This guard (60,000 a year) carries the clear bowl of a compressed air filter regulator under 3.6 kN at 20 bar, in oily air at 5 to 50 °C, shields people if it bursts, and must show water around 54 mm below the body's underside (datum). The body has a 53 mm mouth, ledges 4 mm up, a 58 mm track above to 11 mm, and 22.5 mm entries on four sides, the rear one 2.6 mm wider towards the outlet; a 45° turn locks. The 46 mm bowl has a 45° collar reaching 50.6 mm across at 10.5 mm up, and barbs front and rear 2.7 mm below datum; its 16 mm drain nut has a 19 mm flange ending 102.8 mm down, and a sprung latch slides 3.5 mm on a 30.8 mm front radius, with 12.5 mm legs 9 mm and a 4 mm tongue 16.2 mm towards the outlet.

The bowl's 3.6 kN passes through the guard's neck into the body, so the lugs come first. Four share it: 900 N over an 18 × 6.5 mm root is about 8 MPa mean shear. Glass-filled PA6 suits that lasting load, and injection moulding forms lugs, window and latch track together. Burst and creep remain to be tested on guards that have taken up moisture.

The bowl rests on a 45° cone, which bends its collar less than a flat ledge would. A rib widens one lug by 3 mm, so only the rear entry admits it; the same rib stops the turn at both ends.

The window is 11 × 64 mm, enough to see the level while most of the bowl stays covered. Hollows before and behind the bowl are open below, so air from a burst can escape downwards. They also give the bowl's barbs an edge to catch.

The latch slot is 16 mm high: 12.5 mm of leg plus 3.5 mm of travel. A 16.4 mm hole in the floor passes the drain nut but holds its flange.

CAD program (CadQuery, mm):

```python
"""Guard."""

from math import radians, tan
import cadquery as cq

DRAFT = 0.6
PLAY = 0.2
WIDTH = 62
FACE = WIDTH / 2
NOTCH_W = 22.5
TRACK_Z = 4
GUARD_R, GUARD_W, GUARD_L, BULGE_R, GUARD_WALL = 30.8, 44, 106, 25.7, 2.5
WINDOW_X0, WINDOW_X1, WINDOW_Z0, WINDOW_Z1, LEVEL_Z, INDEX_Z = -17, -6, -85, -21, -54, -5
GUARD_BORE_R = 23.2
WING_R = 27.6
BAND_R = 26.2
LUG_R = 28.7
LUG_H = 6.5
LUG_RAMP = 1.2
STOP_W = 3.1
END_PLAY = 0.3
BOWL_Z = TRACK_Z + LUG_H
CONE_R = 25.3
CONE_W = 1.3
CONE_SLOPE = 45
SLIDE_X = 11
SLIDE_W = 15
SLOT_X = 9
SLOT_W = 8
SLOT_H = 16
SLIDE_TRAVEL = 3.5
TONGUE_X = 16.2
TONGUE_R = 29.3
TONGUE_W = 4
DRAIN_NUT_D = 16


def lean(length, angle=DRAFT):
    return length * tan(radians(angle))


def turned(*points):
    """An outline of (radius, height) revolved about z."""
    return cq.Workplane("XZ").polyline(points).close().revolve(360, (0, 0, 0), (0, 1, 0))


def tapered(plane, centre, width, height, depth, draft=DRAFT):
    """A drafted rectangular pad that stands on a plane."""
    return cq.Workplane(plane).center(*centre).rect(width, height).extrude(depth, taper=draft)


def guard_bore():
    depth = BOWL_Z + GUARD_L - GUARD_WALL
    return turned((0, BOWL_Z - depth), (GUARD_BORE_R - lean(depth, 0.5), BOWL_Z - depth), (GUARD_BORE_R, BOWL_Z - 3),
                  (CONE_R - CONE_W, BOWL_Z - lean(CONE_W, CONE_SLOPE)), (CONE_R, BOWL_Z), (0, BOWL_Z))


def guard_wings():
    """The hollows before and behind the bowl, open below to vent the guard."""
    hollow = GUARD_L - GUARD_WALL
    return (
        turned((0, -GUARD_L), (WING_R + lean(hollow, 0.5), -GUARD_L), (WING_R, -GUARD_WALL), (0, -GUARD_WALL))
        .intersect(tapered(bottom, (0, GUARD_R), GUARD_W - 4, 2 * GUARD_R - 24, hollow, 0.5))
        .mirror("XZ", union=True)
        .cut(cq.Workplane(bottom).polygon(12, 2 * 22.2).extrude(hollow))
    )


front = cq.Plane.named("ZX", (0, -GUARD_R - 1, 0))
flat = GUARD_W / 2
bottom = cq.Plane.named("XY", (0, 0, -GUARD_L))

marks = []  # highest water level, and the index of the locked slide
for x0, x1, z in ((WINDOW_X1, WINDOW_X1 + 8, LEVEL_Z), (SLIDE_X - SLIDE_W / 2 - 7, SLIDE_X - SLIDE_W / 2 - 0.5, INDEX_Z)):
    bead = turned((GUARD_R - 0.5, z - 0.9), (GUARD_R + 0.4, z - 0.3), (GUARD_R + 0.4, z + 0.3), (GUARD_R - 0.5, z + 0.9))
    marks.append(bead.intersect(tapered(front, (z, (x0 + x1) / 2), 4, x1 - x0, 5)))

# between the lugs, whose ends have ramps and round roots
gap = NOTCH_W / 2 - PLAY
foot = gap + LUG_RAMP + TRACK_Z
channel = (
    cq.Workplane("XZ")
    .polyline([(foot, 0), (gap, TRACK_Z + LUG_RAMP), (gap, BOWL_Z),
               (-gap, BOWL_Z), (-gap, TRACK_Z + LUG_RAMP), (-foot, 0)])
    .close()
    .extrude(FACE, both=True)
)
gaps = (
    channel.union(channel.rotate((0, 0, 0), (0, 0, 1), 90))
    .cut(cq.Workplane("XY").circle(BAND_R).extrude(BOWL_Z).rotate((0, 0, 0), (0, 0, 1), 45))
    .faces("%CYLINDER")
    .edges("not %CIRCLE")
    .fillet(1.5)
)

# four, on a band along which their round root runs all the way round
lugs = (
    cq.Workplane("XZ")
    .moveTo(GUARD_BORE_R, 0)
    .lineTo(BULGE_R, 0)
    .lineTo(BULGE_R, TRACK_Z - 0.8)
    .tangentArcPoint((0.8, 0.8))
    .lineTo(LUG_R, TRACK_Z)
    .lineTo(LUG_R, BOWL_Z)
    .lineTo(GUARD_BORE_R, BOWL_Z)
    .close()
    .revolve(360, (0, 0, 0), (0, 1, 0))
    .cut(gaps)
)

guard = (
    cq.Workplane(bottom)
    .polyline([(flat + 0.2, 0), (flat - 0.2, FACE), (0.2 - flat, FACE),
               (-flat - 0.2, 0), (0.2 - flat, -FACE), (flat - 0.2, -FACE)])
    .close()
    .extrude(GUARD_L - END_PLAY)
    .intersect(cq.Workplane(bottom).circle(GUARD_R).extrude(GUARD_L - END_PLAY))
    .union(cq.Workplane(bottom).circle(BULGE_R).extrude(GUARD_L + BOWL_Z))
    .union(lugs)
)

# The stop rib widens one lug, so that the guard enters only the way round in which it latches
stop = (
    cq.Workplane("XY", origin=(0, 0, -END_PLAY))
    .center((STOP_W - NOTCH_W) / 2 + 0.1, LUG_R)
    .rect(STOP_W, LUG_R)
    .extrude(BOWL_Z + END_PLAY)
    .intersect(cq.Workplane("XY", origin=(0, 0, -END_PLAY)).circle(LUG_R).extrude(BOWL_Z + END_PLAY))
)
guard = guard.union(stop)
for mark in marks:
    guard = guard.union(mark)

guard = (
    guard.cut(guard_bore())
    .cut(guard_wings())
    .cut(cq.Workplane(bottom).circle(DRAIN_NUT_D / 2 + PLAY).extrude(GUARD_WALL))
    .cut(tapered(front, ((WINDOW_Z0 + WINDOW_Z1) / 2, (WINDOW_X0 + WINDOW_X1) / 2),
                 WINDOW_Z1 - WINDOW_Z0, WINDOW_X1 - WINDOW_X0, 12, 1))
)

for x in (WINDOW_X0, WINDOW_X1):  # the level mark runs on across both jambs
    jamb_mark = (
        cq.Workplane(front)
        .center(LEVEL_Z, x)
        .rect(0.8, 1)
        .workplane(offset=12)
        .rect(0.8 + 2 * lean(12, 1), 1 + 2 * lean(12, 1))
        .loft()
    )
    ring = (
        cq.Workplane("XY", origin=(0, 0, LEVEL_Z - 1))
        .circle(GUARD_R - PLAY / 2)
        .circle(WING_R + 1)
        .extrude(2)
    )
    guard = guard.union(jamb_mark.intersect(ring))

# The slide's track, and the recess into which its tongue sinks
track = cq.Workplane("XY", origin=(SLOT_X, -WING_R, -GUARD_WALL)).rect(SLOT_W, 10).extrude(-SLOT_H)
recess_depth = GUARD_WALL + SLIDE_TRAVEL + 0.5
recess = (
    cq.Workplane("XY")
    .center(TONGUE_X, -GUARD_R)
    .rect(TONGUE_W + 2 * PLAY, GUARD_R)
    .extrude(-recess_depth)
    .cut(cq.Workplane("XY").circle(TONGUE_R - PLAY).extrude(-recess_depth))
)
guard = guard.cut(track).cut(recess)

# Slit in the outlet side
guard = guard.cut(cq.Workplane("XY", origin=(flat, -19, -6)).box(8, 1.4, 6.5))

result = guard
```
